We need six a year of the lower front half of the fuselage of a 1.5 m hand-thrown electric glider that lands on its belly. Measured aft from the spinner's tip (x) and up from the thrust line (z), it meets the upper half at z = 0 from x = 51 to 436 and the rear half, whose collar laps 8 mm inside it, at 436; it also holds a 49 mm firewall, 3 mm thick, at x = 54.5 by two M2.5 screws on a 42.6 mm circle, 45° either side of straight down, a radio tray by M3 screws at x = 396, y = ±7, z = −17, behind a former ending at 383, a 21 × 10 mm socket in the right flank at x = 297, z = −8, with its mouth 47 mm off the centre line, and a flush hatch, 150.5 × 37 mm from x = 118, that hooks in at its front, is held by an M3 screw through a 9 mm pad at x = 261.5, and must pass a controller 31 mm wide. Thrust is 45 N, motor torque 1.4 N m, the battery frame presses with 50 N, and the 36 mm motor behind x = 85 needs cooling air.

A double-curved shell with this many seats would need a complicated mould, and six a year don't pay for one. It is printed in PA12 powder, standing on its nose, and painted.

The wall is 0.85 mm, too thin to hold a screw, so every screw gets a boss for a heat-set insert. The firewall sits in a ring with two bosses 7 mm long. It goes in from the front, where whole lips along the seam would stand 48.4 mm apart at x = 51, 0.6 mm less than the firewall. So the ring's 49.2 mm bore is cut through the lips as well, from x = 51 to 57.5. That leaves them 0.45 mm thick at the very front and whole from about x = 55; the upper half, glued over them, backs the thin part. The tray's posts have gussets that bear on the former.

A lip 3 mm high along each side gives the upper half a glued lap. Round the hatch the skin is doubled on the inside, which leaves a ledge for it to lie on. The clear opening is 131.5 × 32.4 mm, so the 31 mm controller passes with 0.7 mm each side.

Cooling air enters by a submerged inlet between x = 58 and 98, which widens from 7 to 26 mm and adds nothing outside the skin. A sleeve 12 mm long gives the socket a glued seat; it stands about 7.5 mm outside the skin, to reach the socket's mouth.

The part in CadQuery (millimetres):

```python
"""Lower front shell."""

import math
import cadquery as cq

FUSELAGE = [
    (51, 26.0, 26.0, 2.00, 26.0, 2.00),
    (100, 31.0, 31.6, 1.92, 30.0, 2.00),
    (160, 35.6, 37.6, 1.77, 33.2, 2.03),
    (220, 38.5, 41.5, 1.69, 34.3, 2.07),
    (257, 39.6, 42.8, 1.66, 34.5, 2.08),
    (316, 40.6, 43.0, 1.80, 34.5, 2.10),
    (380, 41.0, 40.3, 2.15, 34.5, 2.25),
    (440, 40.9, 36.5, 2.48, 34.5, 2.42),
    (506, 40.3, 32.0, 2.55, 34.5, 2.55),
    (573, 38.6, 26.8, 2.45, 34.0, 2.60),
    (640, 35.4, 22.0, 2.35, 31.6, 2.60),
    (700, 32.1, 18.6, 2.25, 27.6, 2.60),
    (767, 27.2, 15.6, 2.15, 22.0, 2.60),
    (820, 22.6, 13.6, 2.20, 17.4, 2.55),
    (869, 17.5, 12.0, 2.40, 13.0, 2.50),
    (905, 13.0, 11.0, 2.60, 10.2, 2.40),
    (960, 6.0, 9.0, 2.60, 6.5, 2.20),  # keel under the tailplane
]
NOSE_X = FUSELAGE[0][0]
BELLY = max(row[4] for row in FUSELAGE)
SPLICE_X = 436
SHELL_WALL, LIP_HEIGHT, GLUE, SLIP = 0.85, 3, 0.1, 0.3  # glue line; play of what comes apart
RIB = 0.8
INLET, INLET_RAMP = [(58, 3.5), (70, 4.6), (80, 7.5), (90, 11.3), (98, 13)], (-26.6, -24.3)
HATCH_X, HATCH_LENGTH, HATCH_WIDTH = 118, 150.5, 37  # flush in the belly, under the motor's leads, their plug and the speed controller
HATCH_LEDGES, HATCH_FRAME = (0.5, 2.3, 18.5), (2.5, 0.85)  # front, sides, back; the doubler round it: reach, thickness
HATCH_SCREW_X = 261.5
HATCH_PAD_D = 9
HATCH_PAD = 2.4
INSERT_D, BOSS_D = 4, 8  # M3 heat-set inserts
BAY_FRONT = 256
FIREWALL_X, FIREWALL_THICK, FIREWALL_D = 54.5, 3, 49
FIREWALL_CIRCLE, FIREWALL_BOSS = 42.6, (7.5, 7)  # four M2.5 from the front, in heat-set inserts; boss width and length
FIREWALL_INSERT_D = 3.5
GEARBOX_X = FIREWALL_X + FIREWALL_THICK
MOTOR_D = 36
PLY = 3
FORMER_X = {"motor": 106, "nose": 137, "wing": BAY_FRONT - 4, "middle": 380, "rear": 556, "boom": 745}
TRAY_Z = -11
SERVO_TRAY_Z = TRAY_Z - PLY
TRAY_SCREWS = [(396, 7), (396, -7)]
POWER_PLUG = (20, 10, 21)
ARMING_AT, ARMING_SLEEVE = (297, 47, -8), 12  # mouth of the arming socket, in the right flank under the wing; length of its sleeve


def curve(points):
    return cq.Edge.makeSpline([cq.Vector(p) for p in points], parameters=list(range(len(points))), scale=False)


def lines(*points):
    return [cq.Edge.makeLine(cq.Vector(a), cq.Vector(b)) for a, b in zip(points, points[1:])]


def fuselage_row(x):
    """The row at x, on a smooth curve through the given rows."""
    xs = [row[0] for row in FUSELAGE]
    k = min(max(sum(start <= x for start in xs) - 1, 0), len(xs) - 2)
    step = xs[k + 1] - xs[k]
    t = (x - xs[k]) / step

    def slope(j, i):
        rates = [(FUSELAGE[n + 1][i] - FUSELAGE[n][i]) / (xs[n + 1] - xs[n]) for n in (max(j - 1, 0), min(j, len(xs) - 2))]
        return step * sum(rates) / 2 if rates[0] * rates[1] > 0 else 0

    weights = ((1 + 2 * t) * (1 - t) ** 2, t * (1 - t) ** 2, t * t * (3 - 2 * t), t * t * (t - 1))
    return [sum(w * v for w, v in zip(weights, (FUSELAGE[k][i], slope(k, i), FUSELAGE[k + 1][i], slope(k + 1, i)))) for i in range(1, 6)]


def oval(x, side, inset):
    """Half width, height and fullness of the upper (1) or lower (-1) half section."""
    half, height, upper, depth, lower = fuselage_row(x)
    return (half - inset, height - inset, upper) if side > 0 else (half - inset, depth - inset, lower)


def half_width(x, z, inset=0.0):
    half, height, n = oval(x, 1 if z > 0 else -1, inset)
    return half * (1 - (abs(z) / height) ** n) ** (1 / n)


def arch(x, side, inset=0.0, start=0.0):
    """The half section from right to left, beginning at start above or below the seam."""
    half, height, n = oval(x, side, inset)
    first = math.atan2(start / height, half_width(x, side * start, inset) / half) if start else 0
    points = []
    for k in range(17):
        turn = first + (math.pi - 2 * first) * k / 16
        r = (abs(math.cos(turn)) ** n + abs(math.sin(turn)) ** n) ** (-1 / n)
        points.append((x, half * r * math.cos(turn), side * height * r * math.sin(turn)))
    return curve(points)


def stations(x0, x1):
    count = max(round((x1 - x0) / 30), 1)
    return [x0 + (x1 - x0) * k / count for k in range(count + 1)]


def band(x0, x1, side, outer, inner, start, steps=2):
    """A curved strip between two insets of the shell."""
    sections = []
    for x in (x0 + (x1 - x0) * k / steps for k in range(steps + 1)):
        a, b = arch(x, side, outer, start), arch(x, side, inner, start)
        sections.append(
            cq.Wire.assembleEdges([a, *lines(a.endPoint(), b.endPoint()), b, *lines(b.startPoint(), a.startPoint())])
        )
    return cq.Workplane(obj=cq.Solid.makeLoft(sections))


def lower_shell(x0, x1):
    """The lower half shell, with the lip along each side over which the upper half laps."""
    sections = []
    for x in stations(x0, x1):
        rise = min(LIP_HEIGHT, oval(x, -1, SHELL_WALL)[1] * 0.4)
        outside, inside = arch(x, -1), arch(x, -1, SHELL_WALL, rise)
        foot, top = half_width(x, 0, SHELL_WALL + GLUE), half_width(x, rise, SHELL_WALL + GLUE)
        lip = [(foot, 0), (top, rise), (top - RIB, rise), (foot - RIB, -rise / 3)]
        left, right = ([(x, s * y, z) for y, z in lip] for s in (-1, 1))
        sections.append(
            cq.Wire.assembleEdges(
                [
                    outside,
                    *lines(outside.endPoint(), *left, inside.endPoint()),
                    inside,
                    *lines(inside.startPoint(), *right[::-1], outside.startPoint()),
                ]
            )
        )
    return cq.Workplane(obj=cq.Solid.makeLoft(sections))


HATCH_Z = 0.1 - fuselage_row(HATCH_SCREW_X)[3]  # face of its screw, just inside the belly


def firewall_seat():
    """The lower half of the ring in the nose that centres the firewall, with two of the bosses that it is screwed to"""
    front, back = NOSE_X + 0.5, GEARBOX_X + FIREWALL_BOSS[1]
    ring = (
        cq.Workplane("XY")
        .polyline([(front, 0), (back, 0), *((x, half_width(x, 0, 0.55)) for x in (back, front))])
        .close()
        .revolve(360, (0, 0, 0), (1, 0, 0))
    )
    recess = cq.Workplane("YZ", origin=(front, 0, 0)).circle(FIREWALL_D / 2 + GLUE).extrude(GEARBOX_X - front)
    behind = cq.Workplane("YZ", origin=(GEARBOX_X, 0, 0))
    bosses = (
        behind.polarArray(FIREWALL_CIRCLE / 2 + 5, 45, 360, 4)
        .slot2D(10 + FIREWALL_BOSS[0], FIREWALL_BOSS[0])
        .extrude(FIREWALL_BOSS[1])
    )
    bore = behind.circle(FIREWALL_D / 2 + SLIP).extrude(FIREWALL_BOSS[1]).cut(bosses)
    inserts = (
        behind.polarArray(FIREWALL_CIRCLE / 2, 45, 360, 4)
        .circle(FIREWALL_INSERT_D / 2)
        .extrude(FIREWALL_BOSS[1])
    )
    motor = behind.circle(MOTOR_D / 2 + SLIP).extrude(FIREWALL_BOSS[1])
    upper = cq.Workplane("XY", origin=(NOSE_X, 0, -LIP_HEIGHT - 0.5)).rect(100, 100).extrude(50)
    return ring.cut(recess).cut(bore).cut(inserts).cut(motor).cut(upper)


def inlet(wall):
    """The inlet's duct; with a wall, the trough round it, which is open at the throat."""
    (front, _), (throat, _) = INLET[0], INLET[-1]
    side = [(x - wall * (x == front), y + 1.1 * wall) for x, y in INLET]
    duct = (
        cq.Workplane("XY", origin=(0, 0, -BELLY))
        .moveTo(side[0][0], 0)
        .lineTo(*side[0])
        .spline(side[1:], includeCurrent=True)
        .lineTo(side[-1][0], 0)
        .close()
        .extrude(BELLY)
        .mirror("XZ", union=True)
    )
    ramp = cq.Plane(
        origin=(front, 0, INLET_RAMP[0] + wall),
        xDir=(throat - front, 0, INLET_RAMP[1] - INLET_RAMP[0]),
        normal=(INLET_RAMP[0] - INLET_RAMP[1], 0, throat - front),
    )
    return duct.cut(cq.Workplane(ramp).rect(200, 100).extrude(50))


def arming_sleeve(wall, past=0.0):
    """The sleeve in which the arming socket is bonded; without a wall, its bore."""
    x, y, z = ARMING_AT
    return (
        cq.Workplane("XZ", origin=(x, y + past, z))
        .rect(POWER_PLUG[2] + 2 * (GLUE + wall), POWER_PLUG[1] + 2 * (GLUE + wall))
        .extrude(ARMING_SLEEVE + 2 * past)
        .edges("|Y")
        .fillet(0.8 + wall)
    )


def hatch_plan(grow, front=0.0, side=0.0, back=0.0):
    """The hatch seen from below; less its ledges, the opening behind it."""
    return (
        cq.Workplane("XY", origin=(HATCH_X + (HATCH_LENGTH + front - back) / 2, 0, -BELLY - 1))
        .rect(HATCH_LENGTH + 2 * grow - front - back, HATCH_WIDTH + 2 * (grow - side))
        .extrude(15)
        .edges("|Z")
        .fillet(4 + grow - side)
    )


def hatch_layer(outer, inner):
    return band(HATCH_X - 6, HATCH_X + HATCH_LENGTH + 6, -1, outer, inner, 14, steps=6)


def hatch_post(diameter, bottom, top):
    return cq.Workplane("XY", origin=(HATCH_SCREW_X, 0, HATCH_Z + bottom)).circle(diameter / 2).extrude(top - bottom)


def tray_boss(x, y):
    """A post for the servo tray; its gusset bears on the middle former."""
    top, former = SERVO_TRAY_Z - PLY, FORMER_X["middle"] + PLY + GLUE
    post = cq.Workplane("XY", origin=(x, y, top)).circle(BOSS_D / 2).circle(INSERT_D / 2).extrude(-20)
    gusset = (
        cq.Workplane("XZ", origin=(0, y, 0))
        .polyline([(former, -40), (former, top - 6), (x - BOSS_D / 2 + 0.5, top - 2), (x - BOSS_D / 2 + 0.5, -40)])
        .close()
        .extrude(0.5, both=True)
    )
    return post.union(gusset).intersect(band(former - 1, x + BOSS_D, -1, SHELL_WALL / 2, 20, 0))


shell = lower_shell(NOSE_X, SPLICE_X)
# The ring's bore runs through the lips too, so that the firewall passes between them
shell = shell.cut(
    cq.Workplane("YZ", origin=(NOSE_X - 1, 0, 0)).circle(FIREWALL_D / 2 + GLUE).extrude(GEARBOX_X - NOSE_X + 1)
)
shell = shell.union(firewall_seat())
for x, y in TRAY_SCREWS:
    shell = shell.union(tray_boss(x, y))
shell = (
    shell.union(hatch_layer(SHELL_WALL / 2, SHELL_WALL + HATCH_FRAME[1]).intersect(hatch_plan(HATCH_FRAME[0])))
    .union(hatch_post(HATCH_PAD_D + 3, 1.3, HATCH_PAD + 1.2))
    .union(hatch_post(BOSS_D, HATCH_PAD, HATCH_PAD + 5))
    .cut(hatch_plan(0, *HATCH_LEDGES))
    .cut(hatch_layer(-1, SHELL_WALL + 0.02).intersect(hatch_plan(SLIP)))
    .cut(hatch_post(HATCH_PAD_D + 2 * SLIP, -1, HATCH_PAD))
    .cut(hatch_post(INSERT_D, 0, 10))
)
shell = shell.union(
    inlet(RIB).intersect(band(INLET[0][0] - 3, INLET[-1][0] + 2, -1, SHELL_WALL / 2, 12, 0))
).cut(inlet(0))
shell = shell.union(arming_sleeve(1)).cut(arming_sleeve(0, past=1))

result = shell
```
